The rear rail of a desk, a 20 mm square steel tube, ends against a 20 mm square leg, but an M6 bolt already crosses that leg at the height of the rail's axis. This part must connect the two past that bolt. Take the rail's axis as the datum: a desktop lies 10 mm above it, and a bar with its underside 10 mm below it leaves the leg's far side. The leg can be drilled 6.6 mm anywhere lower down for an M6 bolt with a 16 mm head on the far side and an 18 mm washer and cap nut on the rail's side. The joint carries 350 N downward and 100 N pulling the rail off the leg, and may settle 0.6 mm in all. Indoor use; 30,000 a year.

A flat tab welded across the rail's end can carry a bolt below the crowded corner. It is stamped from 2 mm S235 strip, 20 mm wide like the rail and 47 mm tall, with its top flush with the rail's.

The bolt sits 27 mm below the rail's axis. Its 16 mm head then clears the bar by 9 mm, and the 18 mm washer clears the rail by 8 mm.

Under 350 N the hole bears at 350 / (6 x 2) = 29 MPa. A 100 N pull bends the tab over the 17 mm from the rail's lower face to the bolt: 1,700 N mm on 13.3 mm³ is 128 MPa, below the yield of 235.

The hole is 6.6 mm, so tab and leg together allow 0.6 mm of settling. A second, equal hole makes the tab symmetrical, so the welder can't fit it upside down. It is powder coated with the rail.

CAD program (OpenSCAD, mm):

```openscad
// Rail tab. Hangs from the rear rail's end, so that its bolt passes under the one that already crosses the leg; it fits either way up.
//
// The origin is the middle of the face that meets the rail. Y points up, Z points to the leg, and the rail's axis is at Y = 13.5.
// TOP_Z, FRAME_Z, RAIL_Z and TAB_Z are heights above the floor.

$fn = 96;

BOARD = 15;
TOP_Z = 762;
TUBE = 20;
TUBE_R = 2;
HALF = TUBE / 2;
M6_CLEAR = 6.6;
FRAME_Z = TOP_Z - BOARD;
RAIL_Z = FRAME_Z - HALF;
TAB_Z = 710;
TAB_T = 2;
TAB_DROP = RAIL_Z - TAB_Z;

linear_extrude(TAB_T)
    difference() {
        offset(r = TUBE_R)
            square([TUBE - 2 * TUBE_R, TAB_DROP + TUBE - 2 * TUBE_R], center = true);
        for (y = [-TAB_DROP / 2, TAB_DROP / 2])
            translate([0, y])
                circle(d = M6_CLEAR);
    }
```
